Body of a small air cylinder with adjustable stops. Datum: front face, on the rod's axis; x runs rearward.
- Piston: 20 mm bore, x = 13.3 to 37 over its travel; 8 bar.
- Front guide: plate 24.8 mm square, x = 0 to 5; pilot 20.78 mm to x = 9.5, with an 18 x 1.5 O-ring; two M3 x 8 screws, 9 mm off the axis both ways, on one diagonal.
- Rear rod, 8 mm: seal 12 x 2.25; bush 10 x 5.
- Block on the rod: 20 mm wide, from 17 below to 13.8 above the axis, x = 51.3 to 65 over its travel. It mustn't turn over 1.5°.
- Stops: M8 x 1 screw 9.5 above the axis, tip at x = 65; anvil with 4 mm shank 10.5 below. Blows of 1 kN.
- Lower stop's 13 mm nut: reached by socket from behind.
- Cover: sprung sleeve of 0.8 mm sheet, 40 x 25 mm outside, x = 45 to 75; pushed on from behind, and held by dents that bear on an edge at x = 68.5.
- Machine, at x = 20: M5 screws at 30 mm pitch; 4 mm pins at 18 mm, 3 mm proud.
- Two M5 air fittings.
- Envelope 28 x 45 mm.
- 1,500 a year.

The bore, both stops and the machine's screws must keep their places under repeated blows, so they share one piece. It is milled from 6061-T6 bar and anodised, which also gives the bore a hard surface.

The section is 40 x 25 mm. That leaves 2.25 mm between the bore and each 5.5 mm screw hole, and 2.5 mm at the bore's sides. The pin holes are blind, 3.2 mm deep, because they lie over the bore.

Behind the cylinder a 5 mm arm reaches over the block to a 6.5 mm end wall with the stop thread. The arm's underside, 14 mm above the axis, leaves the block 0.2 mm and so limits its rotation to about 1.2°. A 19.5 mm notch in the end wall lets the socket through to the lower nut.

Each air port meets the bore through a 1 mm hole, which limits the landing speed. The bush stands against a 1 mm shoulder, and goes in from the front.

CAD program (CadQuery, mm):

```python
"""Housing."""

import math
import cadquery as cq

BORE = 20
M3 = (3, 0.5)
M5 = (5, 0.8)
M8_FINE = (8, 1)
DRILL_POINT = 140
EDGE_BREAK = 0.3
HEIGHT, WIDTH, BODY_LENGTH, LENGTH = 40, 25, 45, 75
LONG_CHAMFER = 1
CHANNEL_WIDTH, CHANNEL_DEPTH = 25, 5
MOUNT_X, MOUNT_PITCH, MOUNT_D = 20, 30, 5.5
PIN_PITCH, PIN_D = 18, 4  # 4 H7 for ISO 2338 pins 4 x 6
PIN_DEPTH, PIN_DRILLED = 3.2, 3.8  # blind, in both broad faces
REAM_STOCK = 0.2
SHEET = 0.8
COVER_LENGTH = LENGTH - BODY_LENGTH
COVER_PLAY = 0.3  # takes up the scatter of the bends
ARM_HEIGHT, ARM_WIDTH = HEIGHT - 2 * SHEET - COVER_PLAY, WIDTH - 2 * SHEET - COVER_PLAY
WINDOW_FRONT = 47.5
WINDOW_REAR = 68.5  # the rear flanks of the cover's dents bear on this edge of the end wall
WINDOW_TOP, WINDOW_RADIUS = 14, 3.5
FIXED_STOP_Z, MOVING_STOP_Z = 9.5, -10.5  # stop screws above and below the rod
NOTCH_D = 19.5  # passes a 13 mm socket to the lower lock nut; the two legs beside it carry the cover
COVER_LEAD = 0.5
BORE_END = 37.5
MOUTH_D, MOUTH_END, MOUTH_LEAD = 20.8, 13, 0.35  # seat of the guide; the piston seal passes the front port in it unsqueezed
LEAD_ANGLE = 30
BUSH_D = 10
BUSH_LENGTH = 5
ROD_CLEARANCE_D = 8.5
PORT_X = (11.5, 36.5)  # M5 ports in the lower narrow face
PORT_THREAD, PORT_DRILLED = 5.5, 7.5
AIR_WAY_D = 1  # a fixed throttle: even with the host's restrictors open, the rod meets its stops at under 1 m/s
ROD_SEAL_D = 12
SEAL_GROOVE_WIDTH = 2.5
SEAL_ENTRY_D, SEAL_COLLAR_D, SEAL_COLLAR = 12.4, 11, 1.5  # half-open grooves: a rod seal is pushed down a cone and snaps in behind a low collar
SCREW_OFFSET = 9
SCREW_THREAD, SCREW_DRILLED, SCREW_MOUTH = 7.2, 8.7, 0.1
SCREW_SPOTS = [(-SCREW_OFFSET, SCREW_OFFSET), (SCREW_OFFSET, -SCREW_OFFSET)]  # y, z
REAR_SEAL_END = BORE_END + SEAL_COLLAR + SEAL_GROOVE_WIDTH
BUSH_END = REAR_SEAL_END + BUSH_LENGTH
ANVIL_REAMED, ANVIL_DRILLED = 4.5, 5.1


def tap_drill(thread):
    return thread[0] - thread[1]


def lead_length(step):
    """Length of a seal's lead-in cone over a radial step."""
    return step / math.tan(math.radians(LEAD_ANGLE))


def point_length(d):
    return d / 2 / math.tan(math.radians(DRILL_POINT / 2))


def half_section(points):
    """Half section of a round piece about z, from (radius, z) corners."""
    return cq.Workplane("XZ").polyline(points).close()


def blind_hole(d, depth, drill_d, drilled, mouth=EDGE_BREAK):
    """A chamfered, tapped or reamed hole down from z = 0, with the drilled end below it."""
    section = half_section([(0, 0), (d / 2 + mouth, 0), (d / 2, -mouth), (d / 2, -depth), (drill_d / 2, -depth),
                            (drill_d / 2, -drilled), (0, -drilled - point_length(drill_d))])
    return section.revolve(360, (0, 0, 0), (0, 1, 0)).val()


def seal_groove(entry, way):
    """(radius, place) corners of a rod seal's half-open groove, from the mouth of its cone to its floor; way is 1 if it is entered along the axis."""
    cone, floor = lead_length((SEAL_ENTRY_D - SEAL_COLLAR_D) / 2), SEAL_COLLAR + SEAL_GROOVE_WIDTH
    corners = [(SEAL_ENTRY_D, 0), (SEAL_COLLAR_D, cone), (SEAL_COLLAR_D, SEAL_COLLAR), (ROD_SEAL_D, SEAL_COLLAR), (ROD_SEAL_D, floor)]
    return [(d / 2, entry + way * depth) for d, depth in corners]


def broad_face(side):
    return cq.Workplane(cq.Plane((MOUNT_X, side * WIDTH / 2, 0), (1, 0, 0), (0, side, 0)))


def channel_edge(edge):
    """Whether an edge of the body is on the channel's outline or its mouth."""
    c = edge.Center()
    on_side = abs(c.y) > WIDTH / 2 - 0.01 and c.x < CHANNEL_DEPTH + 0.01
    on_mouth = c.x < 0.01 and abs(c.z) < CHANNEL_WIDTH / 2 + 0.01
    return on_side or on_mouth


# Body, with the channel for the guide's plate
housing = (
    cq.Workplane("XY")
    .box(BODY_LENGTH, WIDTH, HEIGHT, centered=(False, True, True))
    .cut(cq.Workplane("XY").box(CHANNEL_DEPTH, WIDTH, CHANNEL_WIDTH, centered=(False, True, True)))
    .edges()
    .filter(channel_edge)
    .chamfer(EDGE_BREAK)
    .intersect(cq.Workplane("YZ").rect(WIDTH, HEIGHT).extrude(BODY_LENGTH).edges("|X").chamfer(LONG_CHAMFER))
)

# Stop arm and end wall
window = (
    cq.Workplane("XZ", origin=(WINDOW_FRONT, 0, WINDOW_TOP - HEIGHT))
    .rect(WINDOW_REAR - WINDOW_FRONT, HEIGHT, centered=False)
    .extrude(WIDTH / 2, both=True)
    .edges("|Y and >Z")
    .fillet(WINDOW_RADIUS)
)
arm = (
    cq.Workplane("YZ", origin=(BODY_LENGTH, 0, 0))
    .rect(ARM_WIDTH, ARM_HEIGHT)
    .extrude(COVER_LENGTH)
    .edges("|X")
    .chamfer(LONG_CHAMFER)
    .faces(">X")
    .edges()
    .chamfer(COVER_LEAD)
    .cut(window)
    .faces("|Y")
    .edges(cq.selectors.BoxSelector((WINDOW_FRONT - 0.1, -WIDTH, -WINDOW_TOP - 0.1),
                                    (WINDOW_REAR + 0.1, WIDTH, WINDOW_TOP + 0.1)))
    .chamfer(EDGE_BREAK)
)
notch = (
    cq.Workplane("YZ", origin=(WINDOW_REAR, 0, MOVING_STOP_Z))
    .moveTo(-NOTCH_D / 2, -HEIGHT / 2)
    .lineTo(-NOTCH_D / 2, 0)
    .threePointArc((0, NOTCH_D / 2), (NOTCH_D / 2, 0))
    .lineTo(NOTCH_D / 2, -HEIGHT / 2)
    .close()
    .extrude(LENGTH - WINDOW_REAR)
)
anvil_hole = blind_hole(PIN_D, ANVIL_REAMED, PIN_D - REAM_STOCK, ANVIL_DRILLED)
housing = (
    housing.union(arm)
    .cut(notch)
    .copyWorkplane(cq.Workplane("YZ", origin=(LENGTH, 0, 0)))
    .pushPoints([(0, FIXED_STOP_Z)])
    .cskHole(M8_FINE[0], M8_FINE[0] + 2 * EDGE_BREAK, 90, LENGTH - WINDOW_REAR + WINDOW_RADIUS)
    .copyWorkplane(cq.Workplane("YZ", origin=(WINDOW_FRONT, 0, 0)))
    .pushPoints([(0, MOVING_STOP_Z)])
    .cutEach(lambda loc: anvil_hole.moved(loc), True)
)

# Cylinder, with the seats of the guide, the rear rod seal and the bush
cylinder = (
    cq.Workplane("XY")
    .polyline([(CHANNEL_DEPTH, 0), (CHANNEL_DEPTH, MOUTH_D / 2 + MOUTH_LEAD), (CHANNEL_DEPTH + lead_length(MOUTH_LEAD), MOUTH_D / 2),
               (MOUTH_END, MOUTH_D / 2), (MOUTH_END + lead_length((MOUTH_D - BORE) / 2), BORE / 2), (BORE_END, BORE / 2),
               *[(x, radius) for radius, x in seal_groove(BORE_END, 1)],
               (REAR_SEAL_END, BUSH_D / 2 + EDGE_BREAK), (REAR_SEAL_END + EDGE_BREAK, BUSH_D / 2), (BUSH_END, BUSH_D / 2),
               (BUSH_END, ROD_CLEARANCE_D / 2), (WINDOW_FRONT, ROD_CLEARANCE_D / 2), (WINDOW_FRONT, 0)])
    .close()
    .revolve(360, (0, 0, 0), (1, 0, 0))
)
screw_hole = blind_hole(M3[0], SCREW_THREAD, tap_drill(M3), SCREW_DRILLED, SCREW_MOUTH)
housing = (
    housing.cut(cylinder)
    .copyWorkplane(cq.Workplane(cq.Plane((CHANNEL_DEPTH, 0, 0), (0, 0, 1), (-1, 0, 0))))
    .pushPoints([(z, y) for y, z in SCREW_SPOTS])
    .cutEach(lambda loc: screw_hole.moved(loc), True)
)

# Air ports
port = blind_hole(M5[0], PORT_THREAD, tap_drill(M5), PORT_DRILLED)
port_spots = [(x, 0) for x in PORT_X]
housing = (
    housing.copyWorkplane(cq.Workplane(cq.Plane((0, 0, -HEIGHT / 2), (1, 0, 0), (0, 0, -1))))
    .pushPoints(port_spots)
    .cutEach(lambda loc: port.moved(loc), True)
    .pushPoints(port_spots)
    .hole(AIR_WAY_D, HEIGHT / 2)
)

# Mounting holes and pin holes
pin_hole = blind_hole(PIN_D, PIN_DEPTH, PIN_D - REAM_STOCK, PIN_DRILLED)
for side in (-1, 1):
    housing = (
        housing.copyWorkplane(broad_face(side))
        .pushPoints([(0, -MOUNT_PITCH / 2), (0, MOUNT_PITCH / 2)])
        .cskHole(MOUNT_D, MOUNT_D + 2 * EDGE_BREAK, 90, WIDTH / 2)
        .pushPoints([(0, -PIN_PITCH / 2), (0, PIN_PITCH / 2)])
        .cutEach(lambda loc: pin_hole.moved(loc), True)
    )

result = housing
```
